The right rear corner of a reach truck's cab, 200 a year, needs a skin from a skirt's top at z 315 (a leg's at 290 ahead of x 186) to a roof band at z 2,100, in mm from the floor under the steering axis, with x forward and y to the left. Its outer face continues the band's: y −629 at the side, a corner of radius 84, then an arc of radius 1,744 about (1525, 0) as far as a left wall at y 160; it meets a side panel at x 249, carries a seat ledge at x 50 to 230 below z 895, and is welded to an S355 post of 76 × 102 × 4.76 mm at x ±38, y −523 to −624. The driver enters from behind over a sill no higher than 620, left of y −400, and looks out sideways ahead of x 130 above z 950; the roof can bring 27 kN m of fore-and-aft bending here.

With its rounded corners the post alone begins to yield at 36,500 mm³ × 355 MPa = 13 kN m and folds at 43,000 mm³ × 355 MPa = 15 kN m, less than the roof can bring. The skin must therefore work as structure. At the doorway's edge its rear wall lies about 130 mm behind the post, and welded together the two make a much deeper section.

I use 4.76 mm S235 sheet, the same thickness as the post's wall, so the welds join equal sections. It is laser cut flat and rolled. Side, corner and rear curve about upright axes only, so no press tool is needed.

The doorway is cut down to z 600 and starts at y −420, with a 60 mm radius at its lower corner, where a sharp notch would start a crack. Above z 925 the side narrows from x 124 to x 37 near the roof, for the driver's view. Below that it stays full width to x 247 and backs the seat ledge.

The model, in FreeCAD:

```python
"""Pillar. The red right rear corner: side, corner post and the rear wall up to the sill."""

import math
import FreeCAD as App
import Part
from FreeCAD import Vector

T5 = 4.76
WHEELBASE, HALF = 1525, 635
STERN_R, STERN_ANGLE, CORNER_R = 1750, 18.5, 90  # the rear is an arc about the middle of the load axle
SKIRT_Z = 315
LEG_X = 186
SKIN_INSET = 6
SKIN_Y = HALF - SKIN_INSET - T5  # inner face of the red skin
SEAM_X = 248
PANEL_Z = 925
DECK_Z = 292  # the skin's foot over the leg
DOOR_Y = -420
SILL_Z = 600
STEP_Y = (160, 470)
GUARD_Z = 2200
BAND_Z = 2100
WAYS = {"x": Vector(1, 0, 0), "y": Vector(0, 1, 0), "z": Vector(0, 0, 1)}
HERE = App.Placement()


def radial(y):
    """A frame on the load axle whose -x runs square through the stern at y."""
    turn = App.Rotation(Vector(0, 0, 1), -math.degrees(math.asin(y / STERN_R)))
    return App.Placement(Vector(WHEELBASE, 0, 0), turn)


def rect(u0, u1, v0, v1, r=0):
    return [(u0, v0, r), (u1, v0, r), (u1, v1, r), (u0, v1, r)]


def outline(corners):
    """A face through corners (u, v), or (u, v, radius) where they are rounded."""
    points, runs = [Vector(*c[:2]) for c in corners], []
    for k, (p, c) in enumerate(zip(points, corners)):
        if len(c) > 2 and c[2]:
            a, b = (points[k - 1] - p).normalize(), (points[(k + 1) % len(points)] - p).normalize()
            half = math.acos(a.dot(b)) / 2
            back = c[2] / math.tan(half)
            runs.append((p + a * back, p + (a + b).normalize() * (c[2] / math.sin(half) - c[2]), p + b * back))
        else:
            runs.append((p,))
    edges = []
    for before, run in zip(runs[-1:] + runs, runs):
        if (run[0] - before[-1]).Length > 1e-5:
            edges.append(Part.LineSegment(before[-1], run[0]).toShape())
        if len(run) == 3:
            edges.append(Part.Arc(*run).toShape())
    return Part.Face(Part.Wire(edges))


def inset(line, by):
    """An open line of corners, moved to its left."""
    points = [Vector(*c[:2]) for c in line]
    lefts = [Vector(0, 0, 1).cross((b - a).normalize()) for a, b in zip(points, points[1:])]
    moved = []
    for c, p, a, b in zip(line, points, lefts[:1] + lefts, lefts + lefts[-1:]):
        q = p + (a + b) * (by / (1 + a.dot(b)))
        moved.append((q.x, q.y, c[2] - by * math.copysign(1, a.cross(b).z) if len(c) > 2 and c[2] else 0))
    return moved


def strip(line, t):
    """The section of a sheet of thickness t that lies on the left of a line."""
    return line + inset(line, t)[::-1]


def stern(by, front):
    """The plan of the rear, from the left side round to the right, `by` inside the skirt's face."""
    apex = WHEELBASE - STERN_R / math.cos(math.radians(STERN_ANGLE))
    corner = apex + HALF * math.tan(math.radians(STERN_ANGLE))
    return inset([(front, HALF), (corner, HALF, CORNER_R), (apex, 0, STERN_R), (corner, -HALF, CORNER_R), (front, -HALF)], by)


def prism(axis, a, b, corners, at=HERE):
    """Extrudes from a to b. Outlines across x are drawn in (y, z), across y in (x, z), across z in (x, y)."""
    turn = {
        "x": App.Rotation(Vector(1, 1, 1), 120),
        "y": App.Rotation(Vector(1, 0, 0), 90),
        "z": App.Rotation(),
    }[axis]
    plane = App.Placement(WAYS[axis] * a, turn)
    face = outline(corners).transformed(plane.toMatrix())
    return face.extrude(WAYS[axis] * (b - a)).transformed(at.toMatrix())


p = prism("z", DECK_Z, BAND_Z, strip(stern(SKIN_INSET, SEAM_X - 1), T5))
p = p.cut(prism("x", -1900, -1000, rect(0, 900, 0, GUARD_Z), radial(STEP_Y[0])))
p = p.cut(prism("x", -1800, -1400, [(0, SILL_Z, 60), (900, SILL_Z), (900, BAND_Z + 10), (0, BAND_Z + 10, 45)], radial(DOOR_Y)))
p = p.cut(prism("y", -HALF, -SKIN_Y + 1, [(300, PANEL_Z), (124, PANEL_Z, 20), (37, 2050, 45), (90, BAND_Z + 10), (300, BAND_Z + 10)]))
p = p.cut(prism("z", 0, SKIRT_Z, rect(-300, LEG_X + 2, -HALF, HALF)))

result = p
Part.show(result)
```
